The base fixes a hand tube bender to the bench and stops its die from turning. Datum: pivot axis, z = 0 at the bench.

- Bench: four M10 bolts on a 106 mm square, centred on the axis. Foot within 150 mm square.
- Post: ground seat 28.045 mm in diameter and 38 mm long, pressed in from above. Its shoulder lands at z = 40.
- Die: its hub, 57 mm across, rests at z = 40.
- Die's toe: flat face at x = −1, from y = −40 to −61, from z = 31 upward. It pushes towards −x with 7.3 kN.
- Tube eye: hangs down to rest at x = −5 to −14, y = 64, z = 15.
- A roller carriage circles outside: above z = 25, stay within 75 mm of the axis.
- Torque into the bench: 370 N m.
- Indoor workshop, oil and damp. 3,000 a year.

Plate, post boss and stop have to act as one piece under 370 N m, so I cast them together in ductile iron, with 2° of draft and 3 mm fillets at the roots. The plate is 130 mm square and 15 mm thick, which leaves about 6 mm of iron outside the 11 mm bolt holes and puts its top where the eye comes to rest.

The boss is about 69 mm across at its foot and 67 mm at the top, so nearly 20 mm of iron surrounds the press fit, down to 17 mm where the milling of the stop face runs out into the boss. Its top is faced at 40 mm. The bore runs right through, 2 mm deeper than the post's seat, so the post stops on its shoulder.

The stop block rises to 46 mm and overlaps the toe by 15 mm in height. I mill its face square, because a drafted face would touch along a line. Over about 290 mm² the 7.3 kN gives 25 MPa. The milling starts at 29 mm, 2 mm below the toe. Underside and stop face carry up to 2 mm of stock, the boss is cast 6 mm higher for facing, and the rest is painted.

The part in FreeCAD (millimetres):

```python
"""Base."""

from math import degrees, radians, sqrt, tan

import FreeCAD as App
import Part
from FreeCAD import Vector

DRAFT = 2
CAST_FILLET = 3
CAST_EDGE = 1.5
STOCK = 2  # on cast faces that are machined
CHAMFER = 0.8
BASE_W, BASE_H, BASE_CORNER, BOLT_PITCH, BOLT_HOLE = 130, 15, 12, 106, 11
BOSS_D, BOSS_H, BOSS_FACE_D = 70, 40, 75
STOP_W, STOP_H = 25, 46
STOP_X, STOP_FOOT, STOP_RUN_OUT_D = -1, 29, 20  # the stop block's face is milled square
POST_SEAT_D = 28
TOE_START = 40


def run(height, angle=DRAFT):
    """How far a sloping wall moves over a height."""
    return height * tan(radians(angle))


def corner_arc(center, start, end):
    """The shorter arc about a center."""
    middle = (start - center) + (end - center)
    middle.normalize()
    return Part.Arc(start, center + middle * (start - center).Length, end).toShape()


def plate_outline(inset):
    half = BASE_W / 2 - inset
    c = BASE_W / 2 - BASE_CORNER
    return [
        Part.makeLine(Vector(-c, -half, 0), Vector(c, -half, 0)),
        corner_arc(Vector(c, -c, 0), Vector(c, -half, 0), Vector(half, -c, 0)),
        Part.makeLine(Vector(half, -c, 0), Vector(half, c, 0)),
        corner_arc(Vector(c, c, 0), Vector(half, c, 0), Vector(c, half, 0)),
        Part.makeLine(Vector(c, half, 0), Vector(-c, half, 0)),
        corner_arc(Vector(-c, c, 0), Vector(-c, half, 0), Vector(-half, c, 0)),
        Part.makeLine(Vector(-half, c, 0), Vector(-half, -c, 0)),
        corner_arc(Vector(-c, -c, 0), Vector(-half, -c, 0), Vector(-c, -half, 0)),
    ]


def boss_outline(inset):  # boss and stop block
    stop_side = STOP_X + STOCK + run(STOP_H - BASE_H)
    reach = BOSS_D / 2 + CAST_FILLET
    x = stop_side + CAST_FILLET
    right = Vector(x, -sqrt(reach**2 - x**2), 0)  # centers of the fillets
    x = stop_side - STOP_W - CAST_FILLET
    left = Vector(x, -sqrt(reach**2 - x**2), 0)

    radius = BOSS_D / 2 - inset
    x_min, x_max = stop_side - STOP_W + inset, stop_side - inset
    y_min = -BASE_W / 2 + inset
    front_left, front_right = Vector(x_min, y_min, 0), Vector(x_max, y_min, 0)
    side_left, side_right = Vector(x_min, left.y, 0), Vector(x_max, right.y, 0)
    boss_left, boss_right = left * (radius / reach), right * (radius / reach)
    return [
        Part.makeLine(front_left, front_right),
        Part.makeLine(front_right, side_right),
        corner_arc(right, side_right, boss_right),
        Part.Arc(boss_right, Vector(0, radius, 0), boss_left).toShape(),
        corner_arc(left, boss_left, side_left),
        Part.makeLine(side_left, front_left),
    ]


def drafted(outline, height):
    """Solid on an outline, with walls that lean in by the draft."""
    foot = outline(0)
    top = [edge.translated(Vector(0, 0, height)) for edge in outline(run(height))]
    faces = [Part.Face(Part.Wire(foot)), Part.Face(Part.Wire(top))]
    for low, high in zip(foot, top):
        a, b = [v.Point for v in low.Vertexes]
        d, c = [v.Point for v in high.Vertexes]
        if isinstance(low.Curve, Part.Circle):
            angle = degrees(low.LastParameter - low.FirstParameter)
            wall = Part.makeLine(a, d).revolve(low.Curve.Center, low.Curve.Axis, angle)
        else:
            wall = Part.Face(Part.makePolygon([a, b, c, d, a]))
        faces.append(wall)
    return Part.Solid(Part.Shell(faces))


def base_casting():
    plate = drafted(plate_outline, STOCK + BASE_H)
    boss = drafted(boss_outline, STOCK + STOP_H)
    base = plate.fuse(boss).removeSplitter().translated(Vector(0, 0, -STOCK))

    reach = BOLT_PITCH / 2
    boss_foot = []
    for edge in base.Edges:
        center = edge.CenterOfMass
        if abs(center.z - BASE_H) < 1 and max(abs(center.x), abs(center.y)) < reach:
            boss_foot.append(edge)
    base = base.makeFillet(CAST_FILLET, boss_foot)

    front_face = min(base.Faces, key=lambda f: f.CenterOfMass.y)
    top_face = max(base.Faces, key=lambda f: f.CenterOfMass.z)
    front = [e for e in front_face.Edges if e.CenterOfMass.z > BASE_H / 2 + 1]
    return base.makeFillet(CAST_EDGE, top_face.Edges + front)


underside = Part.makeBox(2 * BASE_W, 2 * BASE_W, 2 * STOCK, Vector(-BASE_W, -BASE_W, -2 * STOCK))
boss_face = Part.makeCylinder(BOSS_FACE_D / 2, STOP_H, Vector(0, 0, BOSS_H))

# the stop face
x1, x2 = STOP_X, STOP_X + STOP_RUN_OUT_D
y1, y2 = -TOE_START - BASE_W / 2, -TOE_START
sides = Part.makePolygon(
    [
        Vector(x1, y2, STOP_FOOT),
        Vector(x1, y1, STOP_FOOT),
        Vector(x2, y1, STOP_FOOT),
        Vector(x2, y2, STOP_FOOT),
    ]
)
run_out = Part.Arc(
    Vector(x2, y2, STOP_FOOT),
    Vector((x1 + x2) / 2, y2 + STOP_RUN_OUT_D / 2, STOP_FOOT),
    Vector(x1, y2, STOP_FOOT),
).toShape()
stop_face = Part.Face(Part.Wire(sides.Edges + [run_out])).extrude(Vector(0, 0, STOP_H))

post_seat = Part.makeCylinder(POST_SEAT_D / 2, BOSS_H + STOCK, Vector(0, 0, -STOCK))

result = base_casting().cut(underside).cut(boss_face).cut(stop_face).cut(post_seat)
for x in (-BOLT_PITCH / 2, BOLT_PITCH / 2):
    for y in (-BOLT_PITCH / 2, BOLT_PITCH / 2):
        hole = Part.makeCylinder(BOLT_HOLE / 2, BASE_H + 2 * STOCK, Vector(x, y, -STOCK))
        countersink = Part.makeCone(
            BOLT_HOLE / 2, BOLT_HOLE / 2 + CHAMFER, CHAMFER, Vector(x, y, BASE_H - CHAMFER)
        )
        result = result.cut(hole).cut(countersink)

Part.show(result)
```
